The lid of a robot vacuum's emptying dock closes the bag room and finishes the top. Datum: the shell's rim and the dock's centre.

1. The rim is an oval, 271 × 217 mm.
2. The bag room's sealing bead is 160 × 128 mm, centred 24 mm to the left, with its top at +3.8 mm. A 3 mm foam ring stuck under the lid must be squeezed by 1 mm.
3. The hinge axis is 102.5 mm behind the centre, at +2.5 mm. Fixed lugs stand from 20 to 32 mm either side of the middle and take 2 mm pins.
4. A steel striker lies flush with the rim, 88 mm in front of the centre. A 10 × 3 mm magnet in the lid holds on to it.
5. With the hose blocked, the room is 20 kPa below the outside.
6. It opens to 98° by hand; 50,000 a year.

Suction pushes this lid down with 0.160 × 0.128 × 20,000 = 410 N, so its roof is a loaded plate. ABS gives a glossy top. The roof is 3.2 mm thick, with its underside at +5.8 mm to set the foam's squeeze.

A bare plate would bend about 4.5 mm between the beads. Six ribs, 5 mm deep, make it about twice as stiff in bending but hardly stiffer in twist, and so cut that to some 3 mm. The price is stress at their tips, about 23 MPa, which ABS can carry for the short time of a blockage.

The rim is 2.4 mm thick and stops 0.5 mm above the shell, so the foam seats first. Two lugs outside the fixed ones grip the hinge pins in 1.98 mm holes. The rear edge is recessed underneath to clear the fixed lugs. A cored post brings the magnet down to the striker.

The model, in FreeCAD:

```python
"""Tower lid, about the dock's centre; the front is at -y. Heights count from the floor, so the shell's rim lies at z = 339."""

import math
import FreeCAD as App
import Part
from FreeCAD import Vector

DRAFT = 0.6
SHUT_OFF = 3.5  # lean of the faces along which the halves of a mould shut on each other
PIN_SEAT = 1.98  # grips a 2 mm pin
MAGNET_D, MAGNET_T = 10, 3
TOWER_W = 270
TOWER_D = 216
TOWER_H = 348
OVAL_CORNER = (45.5, 14, 88)  # centre and radius of the corner arcs
Z_SHELL = 1
Z_WAIST = 170
Z_RIM = 339
INNER_WALL = 3.2
TOWER_DRAFT = 0.55
Y_HINGE = 102.5
Z_HINGE = 341.5
X_HINGE = 32
R_KNUCKLE = 2.6
KNUCKLE = 12
Y_HINGE_RECESS = Y_HINGE - 5.5
LID_MAGNET = (0, -88)


def rect(x0, x1, y0, y1, z):
    return Part.makePolygon([Vector(x0, y0, z), Vector(x1, y0, z), Vector(x1, y1, z), Vector(x0, y1, z), Vector(x0, y0, z)])


def polar(r, angle, about=(0, 0)):
    return about[0] + r * math.cos(math.radians(angle)), about[1] + r * math.sin(math.radians(angle))


def taper(height, draft=DRAFT):
    return height * math.tan(math.radians(draft))


def rect_slab(x0, x1, y0, y1, z0, z1, draft=DRAFT):
    """The rectangle at z0, carried to z1; its walls lean in by the draft on the way."""
    d = taper(abs(z1 - z0), draft)
    return Part.makeLoft([rect(x0, x1, y0, y1, z0), rect(x0 + d, x1 - d, y0 + d, y1 - d, z1)], True, True)


def magnet_cup(part, place, z_root, z_face):
    """Cored post with a seat for a magnet in its end."""
    z_seat = z_face + MAGNET_T
    r_post, r_core = (MAGNET_D + 3.6) / 2, (MAGNET_D - 2) / 2
    post = Part.makeCone(r_post - taper(z_root - z_face), r_post, z_root - z_face, Vector(*place, z_face))
    seat = Part.makeCylinder((MAGNET_D + 0.05) / 2, MAGNET_T, Vector(*place, z_face))
    core = Part.makeCone(r_core, r_core - taper(z_root - z_seat), z_root - z_seat, Vector(*place, z_seat))
    return part.fuse(post).cut(seat).cut(core)


def oval(inset, z):
    """The tower's plan: eight tangent arcs."""
    cx, cy, r = OVAL_CORNER
    a, b = TOWER_W / 2, TOWER_D / 2
    side = r + ((a - r - cx) ** 2 + cy**2) / (2 * (a - r - cx))
    front = r + ((b - r - cy) ** 2 + cx**2) / (2 * (b - r - cy))
    first, second = math.degrees(math.atan2(cy, cx - a + side)), math.degrees(math.atan2(cy - b + front, cx))
    p, m, q = (polar(r - inset, angle, (cx, cy)) for angle in (first, (first + second) / 2, second))
    arcs = []
    for s in (1, -1):
        at = lambda point, i, j: Vector(i * point[0], j * point[1], z)
        arcs += [
            Part.Arc(at(p, s, -s), Vector(s * (a - inset), 0, z), at(p, s, s)),
            Part.Arc(at(p, s, s), at(m, s, s), at(q, s, s)),
            Part.Arc(at(q, s, s), Vector(0, s * (b - inset), z), at(q, -s, s)),
            Part.Arc(at(q, -s, s), at(m, -s, s), at(p, -s, s)),
        ]
    return Part.Wire([arc.toShape() for arc in arcs])


def oval_slab(inset, z0, z1, draft):
    return Part.makeLoft([oval(inset, z0), oval(inset + taper(z1 - z0, draft), z1)], True, True)


WAIST = taper(Z_WAIST - Z_SHELL, TOWER_DRAFT) - 0.6  # both shells narrow toward their seam


def knuckles(x0, x1, z_root):
    """A pair of lugs that reach from a face to round the hinge's axis."""
    lean = R_KNUCKLE + taper(abs(Z_HINGE - z_root))
    lugs = []
    for x in (x0, -x1):
        a = Vector(x, Y_HINGE - lean, z_root)
        b = Vector(x, Y_HINGE - R_KNUCKLE, Z_HINGE)
        c = Vector(x, Y_HINGE + R_KNUCKLE, Z_HINGE)
        d = Vector(x, Y_HINGE + lean, z_root)
        wire = Part.Wire([
            Part.LineSegment(a, b).toShape(),
            Part.Arc(b, Vector(x, Y_HINGE, Z_HINGE - R_KNUCKLE), c).toShape(),
            Part.LineSegment(c, d).toShape(),
            Part.LineSegment(d, a).toShape(),
        ])
        lugs.append(Part.Face(wire).extrude(Vector(x1 - x0, 0, 0)))
    return lugs


def hinge_recess():
    """Under the lid's rear edge"""
    return rect_slab(-160, 160, Y_HINGE_RECESS, 130, Z_RIM + 0.5, TOWER_H - INNER_WALL, SHUT_OFF)


z_foot, z_under = Z_RIM + 0.5, TOWER_H - INNER_WALL
grown = WAIST - taper(Z_RIM - Z_WAIST, TOWER_DRAFT)
part = oval_slab(grown, z_foot, TOWER_H, 1)
part = part.makeFillet(1.8, [e for e in part.Edges if e.CenterOfMass.z > TOWER_H - 0.1])
hollow = oval_slab(grown + 2.4, z_foot, z_under, 1)
hollow = hollow.common(rect_slab(-160, 160, -130, Y_HINGE_RECESS - 2.2, z_foot, z_under, 1))
part = part.cut(hollow)

# the hinge's recess and lugs, ribs, and the magnet's cup
part = part.cut(hinge_recess())
part = part.fuse(knuckles(X_HINGE, X_HINGE + KNUCKLE, z_under))
x_pin = X_HINGE + KNUCKLE
part = part.cut(Part.makeCylinder(PIN_SEAT / 2, 2 * x_pin, Vector(-x_pin, Y_HINGE, Z_HINGE), Vector(1, 0, 0)))
ribs = [rect_slab(-92, 44, y - 0.8, y + 0.8, z_under, z_under - 5) for y in (-36, 0, 36)]
ribs += [rect_slab(x - 0.8, x + 0.8, -52, 52, z_under, z_under - 5) for x in (-69, -24, 21)]
part = part.fuse(ribs)
part = magnet_cup(part, LID_MAGNET, z_under, Z_RIM)

result = part.removeSplitter()
Part.show(result)
```
